Behind the 40 mm fan of a power supply, air would leak back between fan and case. Close that gap with one part; 200,000 a year.

Datum: the fan's axis and the plane of its back.

- The fan has a 38 bore and four 3.5 holes on a 32 square.
- The case is cut out round the fan, 41.6 wide. It reaches from 20.2 below the axis to 18.3 above it, and the cut-out's rear edge is 3.5 behind the fan.
- A lip of the cover hangs down there to 15.3 above the axis.
- A silicone sleeve for low-voltage leads, 4 in diameter, crosses horizontally 12 above the axis and 5.2 behind the fan. Hold it at two places.

The fan makes up to 500 Pa and the air is warm. The part lies near mains, so it must be flame-retardant. It should need no screws of its own.

One moulding in PC-ABS V0 can seal, locate itself and carry the sleeve. It is a plate with a rim, 41.2 wide and 38.2 high, so it fills the cut-out with 0.1 to 0.2 of play per side. Walls are 1.2 throughout.

Four pegs, 3.3 in diameter and 3 long, enter the fan's holes. The rim is 3 deep and ends 0.5 before the cut-out's rear edge. The pegs can therefore never back out, and no screw is needed.

The opening follows the 38 bore, but the case is lower than the fan, so flats cut it at 16.5 above the axis and 18.3 below. That costs some inlet area at the top. The plate also ends 18.2 above the axis, while the fan's bore rises to 19: alone it would leave a sliver 0.8 high and 10.9 wide, about 6 mm², open to the outside air. So the plate has a tongue there against the fan's back, 1.2 thick, 14 wide and reaching 19.8 above the axis. That is 0.8 past the bore, and still 0.2 below the top of the fan.

Two forks, 35.4 apart and open to the rear, have slots 3.8 wide that pinch the 4 mm sleeve. They pass just under the cover's lip. The two mould halves part at the face against the fan.

The model, in FreeCAD:

```python
"""Fan isolator. Origin: the middle of the fan's back. It shuts the gap between the fan and the case."""

import math

import FreeCAD as App
import Part
from FreeCAD import Vector

H = 38.5
T = 0.8
STEP_Y = -6
WELL_X0, WELL_X1, WELL_Y = 3.4, 45, 26.3  # the fan is taller than the case
FAN_Z = 20.2
FAN_T = 28
FAN_P = 32
FAN_BORE = 38
FAN_PILOT = 3.5
DRAFT = 1
SLEEVE_D = 4
SLEEVE_Y = 28
SLEEVE_Z = 32.2
FORK_X = 17.7
TONGUE_W, TONGUE_TOP = 14, 19.8  # the fan's bore rises above the plate


def patch(width, height, r, depth, draft):
    """A rectangle with rounded corners, extruded down from z = 0. A positive draft narrows it."""
    inset = depth * math.tan(math.radians(draft))
    a, b = width / 2, height / 2
    cx, cy = a - r, b - r
    across = Part.makePolygon([
        Vector(-a, -cy, 0),
        Vector(a, -cy, 0),
        Vector(a - inset, -cy, -depth),
        Vector(-a + inset, -cy, -depth),
        Vector(-a, -cy, 0),
    ])
    along = Part.makePolygon([
        Vector(-cx, -b, 0),
        Vector(-cx, b, 0),
        Vector(-cx, b - inset, -depth),
        Vector(-cx, -b + inset, -depth),
        Vector(-cx, -b, 0),
    ])
    body = Part.Face(across).extrude(Vector(0, 2 * cy, 0))
    parts = [Part.Face(along).extrude(Vector(2 * cx, 0, 0))]
    for angle, px, py in ((0, cx, cy), (90, -cx, cy), (180, -cx, -cy), (270, cx, -cy)):
        corner = Part.makeCone(r - inset, r, depth, Vector(0, 0, -depth), Vector(0, 0, 1), 90)
        corner.Placement = App.Placement(Vector(px, py, 0), App.Rotation(Vector(0, 0, 1), angle)) * corner.Placement
        parts.append(corner)
    return body.multiFuse(parts).removeSplitter()


FAN_HOLES = [(x * FAN_P / 2, z * FAN_P / 2) for x in (-1, 1) for z in (-1, 1)]

wall, deep = 1.2, WELL_Y - 0.5 - (STEP_Y + T + FAN_T)
x, y0, y1 = (WELL_X1 - WELL_X0) / 2 - 0.2, 0.2 - FAN_Z, H - 0.1 - FAN_Z
width, height, middle = 2 * x, y1 - y0, (y0 + y1) / 2

frame = patch(width, height, 1.5, deep, DRAFT).translated(Vector(0, middle, 0))
hollow = patch(width - 2 * wall, height - 2 * wall, 0.6, deep, -DRAFT).translated(Vector(0, middle, -wall))
bore_height = height - 2 * wall - 1
bore = Part.makeCylinder(FAN_BORE / 2, wall, Vector(0, 0, -wall)).common(
    Part.makeBox(width, bore_height, 3 * wall, Vector(-width / 2, middle - bore_height / 2, -1.5 * wall))
)
frame = frame.cut(hollow).cut(bore)

# a tongue covers the top of the fan's bore; it is rooted in the plate's upper edge
root = y1 - wall / 2
tongue = Part.makeBox(TONGUE_W, TONGUE_TOP - root, wall, Vector(-TONGUE_W / 2, root, -wall))
frame = frame.fuse(tongue)

# pegs in the fan's holes; the case's cut-out keeps them in
pegs = [Part.makeCylinder(FAN_PILOT / 2 - 0.1, 3, Vector(px, py, 0)) for px, py in FAN_HOLES]
frame = frame.multiFuse(pegs)

# two forks pinch the leads' sleeve
y, z = SLEEVE_Z - FAN_Z, STEP_Y + T + FAN_T - SLEEVE_Y
r, tip = SLEEVE_D / 2 - 0.1, z - SLEEVE_D / 2
top, corner = z + r + 0.1, r - 0.4
bend = corner * (1 - math.sqrt(0.5))
for side in (-1, 1):
    x = side * FORK_X - wall / 2
    left = Part.makePolygon([
        Vector(x, y - r - wall - 0.1, -wall),
        Vector(x, y - r - wall, tip),
        Vector(x, y - r, tip),
        Vector(x, y - r, top - corner),
    ])
    left_arc = Part.Arc(
        Vector(x, y - r, top - corner),
        Vector(x, y - r + bend, top - bend),
        Vector(x, y - r + corner, top),
    ).toShape()
    roof = Part.makeLine(Vector(x, y - r + corner, top), Vector(x, y + r - corner, top))
    right_arc = Part.Arc(
        Vector(x, y + r - corner, top),
        Vector(x, y + r - bend, top - bend),
        Vector(x, y + r, top - corner),
    ).toShape()
    right = Part.makePolygon([
        Vector(x, y + r, top - corner),
        Vector(x, y + r, tip),
        Vector(x, y + r + wall, tip),
        Vector(x, y + r + wall + 0.1, -wall),
        Vector(x, y - r - wall - 0.1, -wall),
    ])
    outline = Part.Wire(left.Edges + [left_arc, roof, right_arc] + right.Edges)
    fork = Part.Face(outline).extrude(Vector(wall, 0, 0))
    frame = frame.fuse(fork)

result = frame.removeSplitter()
Part.show(result)
```
